A 7 kg pressure filter is to stand out sideways from an oil tank's upright 5 mm wall, and the wall must not be pierced. The filter's foot is 50 × 116 mm and 8 thick, with two M12 × 25 bolts on an upright line, 84 mm apart. Its body reaches 290 mm from the wall side of the foot. Hoses tug at it, and the machine shakes as it drives. Design the seat that joins it to the tank. One per machine, 40 a year.

The bolts need threads that end before the tank's wall. After the 8 mm foot each bolt has 17 left, so I take a 20 mm pad: 17 of thread is 1.4 diameters, and 3 remain between the bolt's end and the wall. The threads can then run right through the pad, which is quicker than tapping blind holes, and the tank stays whole.

The pad is 60 × 124, which leaves 5 at each side of the foot and 4 at each end. The weld round it spreads the filter's overhung weight over the thin wall. That weight is small, about 12 N m with its centre near 170 from the wall; shaking and hoses add to it.

S235 plate welds easily to the tank, and the piece is laser cut, drilled 10.2 and tapped: in 20 mm plate a laser would leave holes this small tapered and hard for the tap.

The model, in CadQuery:

```python
"""Filter pad. It lies on the tank's wall at z = 0, z points out to the filter's foot, and y points up."""

import cadquery as cq

SIDES = (-1, 1)  # below, above

STAND_BOLTS = [(0, side * 42) for side in SIDES]
FILTER_PAD_T = 20


def make_filter_pad():
    holes = cq.Workplane("XY").pushPoints(STAND_BOLTS).circle(12 / 2).extrude(FILTER_PAD_T)
    return cq.Workplane("XY").rect(60, 124).extrude(FILTER_PAD_T).edges("|Z").fillet(8).cut(holes)


result = make_filter_pad()
```
